- The hand lever of a cabinet handle: hinges out 40 degrees, then turns a shaft. It also houses the key lock.
- Datum: turning axis at the door's front face.
- Hinge pin 4 x 22 mm, crosswise, 8.4 in front, through a shaft fork 15.6 wide over its tines. The shaft's flange, radius 8.7, 3.5 in front, must stop the lift. A lift spring of 1.1 wire round the pin pushes the lever out; its leg reaches 12 below and bears on the lever 12.8 in front.
- Housing: front face 13 in front; well of radius 12; pocket 16 wide, floor 2.5 in front that ends 32 below, open through the door from there; round pocket of radius 10.7, centred 60 below. A screw boss of radius 4.4 stands in the pocket 21 below, up to 10.8 in front, with a fin 4.4 wide from it to the well.
- Key insert at 60 below: 8.8 mm journal, 15.3 mm flange with its underside 6.4 in front, two 50 degree lugs of radius 7.4 that end 2.8 in front. Stop it at 30 degrees either way, against 4 N m.
- Catch, 15.2 wide with a 7.2 stem, slides up 3.7; front face 0.7 behind. Its ramped nose latches behind a step in the housing, 70 below, whose back is 0.3 behind. Its 5 mm spring lies 35 to 48 below.
- 120 N at the grip, gloved hands; 50,000 a year.

The lever combines a smooth grip with a hinge, a lock housing and stops, so I die cast it in zinc and powder coat it. Only the pin hole and the insert's bore are reamed.

The blade is 22.5 mm wide and reaches 91 mm from the axis. It stands 0.4 mm clear of the housing, so a push can carry the catch past its step. The ball head, radius 11 mm, turns in the well. A sloping flat behind it meets the shaft's flange at 40 degrees.

A hollow rib 14.8 mm wide fits the 16 mm pocket and bars turning while shut. The round lock boss tapers at 28 degrees to find its pocket.

Two arcs in the key recess give the insert's lugs 30 degrees each way; their ends take the key's torque. A groove guides the catch's stem, with a trough in it for the spring.

CAD program (FreeCAD, mm):

```python
"""Lever."""

import FreeCAD as App
import Part
from FreeCAD import Vector
from math import atan, cos, degrees, radians, sin, tan

DRAFT, PLAY, ROOT_FILLET = 2, 0.2, 0.4
COAT_PLAY = 0.4  # at powder-coated faces, which grow by 0.07 each
DISH_H = 13
RIB_T = 2
STEP_Z = -0.3
CASE_YS = (21, -21)
LOW_SCREW_Y = -81
SCREW_YS = (*CASE_YS, LOW_SCREW_Y)
LEVER_W, LEVER_L, BLADE_T, BLADE_R, SHOULDER_R = 22.5, 91, 2, 0.9, 1.5
BLADE_Z = DISH_H + COAT_PLAY  # the blade stands clear of the housing, so that a push takes the catch past its step
FACE_Z = BLADE_Z + BLADE_T
BALL_R, HINGE_Z = 11, BLADE_Z - 5
LOCK_Y, RECESS_D = -60, 16.5
LIFT = 40
KEY_TURN = 30
HEEL = 4.3
PIN_D = 4
NECK_LEAN = 5  # of the neck's end, along which the die's halves shut on each other
SLOT_YS, WEB_W, RIB_WALL = (7.5, -5.4), 3, 2.5
RIB_W, RIB_Z, BLOCK_W, TROUGH_W, CORE_W = 14.8, 6.5, 11.6, 5.8, 4.2
LOCK_BOSS_R, TAPER_Z, TAPER, RECESS_Z, GROOVE_Z, GUIDE_Z, GUIDE_R = 9.8, 3.5, 28, FACE_Z - 9, STEP_Z, -3.2, 13.5
INSERT_BORE = 9
KEY_LUG_R, KEY_LUG_ARC, KEY_LUG_Z = 7.4, 50, 2.8  # the stops of the key
FLANGE_R = 8.7
FLANGE_Z = 3.5
FORK_GAP = 7.8
FORK_T = 3.9
FORK_R = 4.5
SLOT_W = FORK_GAP + 2 * (FORK_T + COAT_PLAY)
HEEL_TILT = LIFT - degrees(atan((HINGE_Z - FLANGE_Z - HEEL) / FLANGE_R))
NOSE_W = 8.4
STEM_W = 7.2
FINGER_T = 2
COIL_L = 13
COIL_PRELOAD = 3
COIL_Y = -48
COIL_Z = 2.1
COIL_END = COIL_Y + COIL_L
TROUGH_Z = COIL_Z + 2.3
SPRING_WIRE = 1.1
SPRING_R = 4.1
LEVER_LEG = 12
SPRING_Z = FLANGE_Z + SPRING_WIRE / 2 + SPRING_R

X_AXIS, Z_AXIS = Vector(1, 0, 0), Vector(0, 0, 1)


def round_roots(body, z, front):
    """Rounds the inside corners that lie at this height, up to Y = front."""
    x = LEVER_W / 2 - 1
    box = App.BoundBox(-x, 1 - LEVER_L, z - 0.01, x, front, z + 0.01)
    body = body.removeSplitter()
    return body.makeFillet(ROOT_FILLET, [e for e in body.Edges if box.isInside(e.BoundBox)])


def round_end(body, z, radius=ROOT_FILLET):
    """Rounds all edges that lie at this height."""
    edges = [e for e in body.Edges if abs(e.BoundBox.ZMin - z) < 0.01 and abs(e.BoundBox.ZMax - z) < 0.01]
    return body.makeFillet(radius, edges)


def capped(walls, start, end):
    """A solid from its walls, closed by flat faces at Z = start and Z = end."""
    caps = []
    for z in (start, end):
        rim = [e for wall in walls for e in wall.Edges if all(abs(v.Z - z) < 1e-6 for v in e.Vertexes)]
        caps.append(Part.Face(Part.Wire(Part.sortEdges(rim)[0])))
    return Part.makeSolid(Part.makeShell(walls + caps))


def frustum(foot, head):
    """A solid between two level polygons with parallel sides."""
    corners = zip(foot, foot[1:] + foot[:1], head[1:] + head[:1], head)
    walls = [Part.Face(Part.makePolygon([a, b, c, d, a])) for a, b, c, d in corners]
    return capped(walls, foot[0].z, head[0].z)


def block(width, length, y, start, end, draft):
    """A sharp rectangle on the centre line, from Z = start to Z = end, narrowing by the draft."""
    inset = abs(end - start) * tan(radians(draft))
    outlines = []
    for z, d in ((start, 0), (end, inset)):
        dx, dy = width / 2 - d, length / 2 - d
        outlines.append([Vector(sx * dx, y + sy * dy, z) for sx, sy in ((1, 1), (-1, 1), (-1, -1), (1, -1))])
    return frustum(*outlines)


def drafted(rounds, start, end, draft):
    """A solid from Z = start to Z = end, narrowing by the draft.

    Its outline joins rounds of (x, y, radius, first angle, last angle), anticlockwise.
    """
    inset = abs(end - start) * tan(radians(draft))

    def slant(x, y, radius, angle):
        c, s = cos(radians(angle)), sin(radians(angle))
        return (
            Vector(x + radius * c, y + radius * s, start),
            Vector(x + (radius - inset) * c, y + (radius - inset) * s, end),
        )

    walls = []
    for (x, y, radius, first, last), following in zip(rounds, rounds[1:] + rounds[:1]):
        side = Part.LineSegment(*slant(x, y, radius, first)).toShape()
        walls.append(side.revolve(Vector(x, y, 0), Z_AXIS, last - first))
        a, b = slant(x, y, radius, last)
        c, d = slant(*following[:4])
        walls.append(Part.Face(Part.makePolygon([a, c, d, b, a])))
    return capped(walls, start, end)


def band(width, y0, y1, start, end, draft=DRAFT, radius=0.8):
    """A rounded rectangle on the centre line, from Z = start to Z = end, narrowing by the draft."""
    x, back, front = width / 2 - radius, min(y0, y1) + radius, max(y0, y1) - radius
    rounds = [
        (x, front, radius, 0, 90),
        (-x, front, radius, 90, 180),
        (-x, back, radius, 180, 270),
        (x, back, radius, 270, 360),
    ]
    return drafted(rounds, start, end, draft)


def disc(radius, y, start, end, draft=DRAFT):
    """A round on the centre line, from Z = start down to Z = end, narrowing by the draft."""
    height = start - end
    cone = Part.makeCone(radius, radius - height * tan(radians(draft)), height, Vector(0, y, start), -Z_AXIS)
    return cone.rotated(Vector(0, y, 0), Z_AXIS, -90)  # turns the seam to +Y


def turned(*profile):
    """A solid round Z from its (radius, z) outline."""
    points = [Vector(0, r, z) for r, z in profile]
    return Part.Face(Part.makePolygon(points + points[:1])).revolve(Vector(0, 0, 0), Z_AXIS, 360)


def beneath(z, tilt, offset=0):
    """A block beneath the plane that leans about X, at an offset from (0, 0, z)."""
    return (
        Part.makeBox(100, 100, 50, Vector(-50, -50, offset - 50))
        .rotated(Vector(0, 0, 0), X_AXIS, tilt)
        .translated(Vector(0, 0, z))
    )


heel_z, ceiling = HINGE_Z - HEEL, HINGE_Z + FORK_R + COAT_PLAY

# the sloping flat behind the lever's head meets the shaft's flange at full lift
ball = (
    Part.makeSphere(BALL_R)
    .rotated(Vector(0, 0, 0), Z_AXIS, -90)
    .translated(Vector(0, 0, HINGE_Z))
    .common(Part.makeBox(3 * BALL_R, 3 * BALL_R, FACE_Z - heel_z, Vector(-1.5 * BALL_R, -1.5 * BALL_R, heel_z)))
    .cut(beneath(HINGE_Z, HEEL_TILT, -HEEL))
)

# between ball and blade, with a leaning end from the blade's shoulders down to the ball's equator
neck = disc((LEVER_W - PLAY) / 2, 0, BLADE_Z, HINGE_Z, 1).common(beneath(BLADE_Z, NECK_LEAN - 90))

# blade
lever = drafted(
    [
        (LEVER_W / 2 - SHOULDER_R, -SHOULDER_R, SHOULDER_R, 0, 90),
        (SHOULDER_R - LEVER_W / 2, -SHOULDER_R, SHOULDER_R, 90, 180),
        (0, LEVER_W / 2 - LEVER_L, LEVER_W / 2, 180, 360),
    ],
    BLADE_Z,
    FACE_Z,
    DRAFT,
)
lever = round_end(lever, FACE_Z, BLADE_R)

# rib that the pocket keeps from turning
lever = lever.fuse(band(RIB_W, -RIB_T, COIL_END, BLADE_Z, RIB_Z)).removeSplitter()

# spring block
lever = lever.fuse(band(BLOCK_W, COIL_END + RIB_T, LOCK_Y, BLADE_Z, GUIDE_Z, 1.5)).removeSplitter()

# lock boss, tapered to find its pocket
waist = LOCK_BOSS_R - (BLADE_Z - TAPER_Z) * tan(radians(1.5))
boss = turned(
    (0, BLADE_Z),
    (0, GUIDE_Z),
    (waist - (TAPER_Z - GUIDE_Z) * tan(radians(TAPER)), GUIDE_Z),
    (waist, TAPER_Z),
    (LOCK_BOSS_R, BLADE_Z),
)
lever = lever.fuse(boss.translated(Vector(0, LOCK_Y, 0))).removeSplitter()

# toe that backs the catch's nose close to the step, so that the ramp doesn't cock it
toe = block(NOSE_W, waist, LOCK_Y - waist / 2, TAPER_Z, GUIDE_Z, 1.5).common(
    disc(waist - PLAY, LOCK_Y, TAPER_Z, GUIDE_Z, 1.5)
)
lever = lever.fuse(toe)
lever = round_roots(lever, BLADE_Z, -1)
lever = lever.fuse(ball).removeSplitter().fuse(neck).removeSplitter()

# room for the shaft's fork, hollow of the rib
hollow_w, hollow_y = RIB_W - 2 * RIB_WALL, -LEVER_LEG - 2
hollow_corners = [
    drafted([(x, hollow_y - 0.8, 0.8, 0, 180), (x, hollow_y - 7.2, 0.8, 180, 360)], heel_z, ceiling, 1)
    for x in (0.8 - hollow_w / 2, hollow_w / 2 - 0.8)
]
room = band(SLOT_W, *SLOT_YS, heel_z, ceiling, 1, 1.5)
for part in (
    band(hollow_w - 1.6, 0, SCREW_YS[1], heel_z, ceiling, 1),
    band(hollow_w, hollow_y - 4, COIL_END + RIB_T + PLAY, heel_z, ceiling, 1),
    *hollow_corners,
):
    room = room.fuse(part).removeSplitter()
room = room.cut(beneath(HINGE_Z, 90 + LIFT, -FORK_R - 0.6))
lever = round_roots(lever.cut(room), ceiling, SLOT_YS[0] if SLOT_YS[0] < 0 else SLOT_YS[1]) if False else round_roots(
    lever.cut(room), ceiling, SLOT_YS[0]
)

# web for the lift spring's leg
lever = lever.fuse(
    band(RIB_W - RIB_T, -LEVER_LEG, WEB_W - LEVER_LEG, BLADE_Z, SPRING_Z + SPRING_R + SPRING_WIRE / 2)
).removeSplitter()

# seat of the catch, and the groove that guides its stem
seat = block(LEVER_W, 2 * GUIDE_R, LOCK_Y, GUIDE_Z, GROOVE_Z, 1)
groove = band(STEM_W + 2 * COAT_PLAY, COIL_END, LOCK_Y, GUIDE_Z, GROOVE_Z, 1)
lever = lever.cut(seat.fuse(groove).removeSplitter())

# trough that takes the catch spring at its free length
trough = band(
    TROUGH_W, COIL_END + PLAY, COIL_Y - COIL_PRELOAD - FINGER_T - COAT_PLAY, GUIDE_Z, TROUGH_Z, 1.5
)
lever = lever.cut(round_end(trough, TROUGH_Z))

# core that thins the block over it
core = band(CORE_W, COIL_END, COIL_Y - 1.5, COIL_Z, ceiling - PLAY)
lever = lever.cut(round_end(core, ceiling - PLAY))

# recess for the key
recess = disc(RECESS_D / 2, LOCK_Y, FACE_Z, RECESS_Z, 1.5)
lever = lever.cut(round_end(recess, RECESS_Z))

# arcs for the insert's lugs, whose ends stop the key
outer = KEY_LUG_R + PLAY
half_arc = radians(KEY_LUG_ARC / 2 + KEY_TURN)
spread = 2 * outer * tan(half_arc)
lug_z = KEY_LUG_Z - PLAY
tip = (RECESS_Z - lug_z) * tan(radians(DRAFT)) / sin(half_arc)
end_spread = (2 * outer - tip) * tan(half_arc)
sector = frustum(
    [
        Vector(0, LOCK_Y, RECESS_Z),
        Vector(2 * outer, LOCK_Y - spread, RECESS_Z),
        Vector(2 * outer, LOCK_Y + spread, RECESS_Z),
    ],
    [
        Vector(tip, LOCK_Y, lug_z),
        Vector(2 * outer, LOCK_Y - end_spread, lug_z),
        Vector(2 * outer, LOCK_Y + end_spread, lug_z),
    ],
).common(disc(outer, LOCK_Y, RECESS_Z, lug_z))
lever = lever.cut(sector).cut(sector.mirror(Vector(0, 0, 0), X_AXIS))

# bores for the insert and the hinge pin
lever = lever.cut(Part.makeCylinder(INSERT_BORE / 2, RECESS_Z - GROOVE_Z, Vector(0, LOCK_Y, GROOVE_Z)))
lever = lever.cut(Part.makeCylinder(PIN_D / 2, 2 * LEVER_W, Vector(-LEVER_W, 0, HINGE_Z), X_AXIS))

result = lever.removeSplitter()
Part.show(result)
```
